- Calms the liquid hydrogen that surges along a drone's tank when the drone speeds up or brakes.
- Datum: axis of the lying cylindrical vessel, y up.
- Vessel: titanium, 127 mm inside diameter.
- A titanium tube of 16 mm outside diameter runs along the axis and carries the piece.
- Two 6 mm gas lines run lengthwise at x = ±14.4, y = 50, and must stay clear.
- Liquid stands at y = 28 when full and swells to 41 at the highest pressure. Vapour must pass above it, and the last liquid must reach the far end along the bottom.
- Load: 0.2 kg of liquid at 2.5 g, 5 N at most.
- 20 K; it cannot be reached after closing. 75 a year.

The plate should stand in the liquid but leave the top and bottom of the vessel open. I take a disc of 124 mm, 1.5 mm clear of the wall all round, and cut it flat at y = ±44. The upper edge covers the swollen liquid at 41 and stays 3 mm below the gas lines. Below the lower edge, 19.5 mm is open for the last liquid.

Four 18 mm holes at (±40, ±20) let the liquid through slowly, so the plate slows the surge and does not take it as a blow.

Titanium welds to the carrying tube and shrinks with it. With 5 N at most, 0.5 mm sheet is enough, and one plate weighs about 20 g. The centre hole is 16.2 mm, a close slide on the tube for welding. The shape is flat, so it is cut by laser and needs no further work.

The part in CadQuery (millimetres):

```python
"""Baffle."""

import math

import cadquery as cq

SIDES = (-1, 1)


def corners(x, y):
    return [(i * x, j * y) for i in SIDES for j in SIDES]


STAY_D = 16
BAFFLE_D = 124
BAFFLE_H = 88
BAFFLE_T = 0.5

# half the length of the flats
flat_x = math.sqrt((BAFFLE_D / 2) ** 2 - (BAFFLE_H / 2) ** 2)

baffle = (
    cq.Workplane("XY")
    # vapour and both lines pass over it, the last liquid under it
    .moveTo(flat_x, -BAFFLE_H / 2)
    .threePointArc((BAFFLE_D / 2, 0), (flat_x, BAFFLE_H / 2))
    .lineTo(-flat_x, BAFFLE_H / 2)
    .threePointArc((-BAFFLE_D / 2, 0), (-flat_x, -BAFFLE_H / 2))
    .close()
    .moveTo(0, 0)
    .circle(STAY_D / 2 + 0.1)
    .pushPoints(corners(40, 20))
    .circle(9)
    .extrude(BAFFLE_T)
)

result = baffle
```
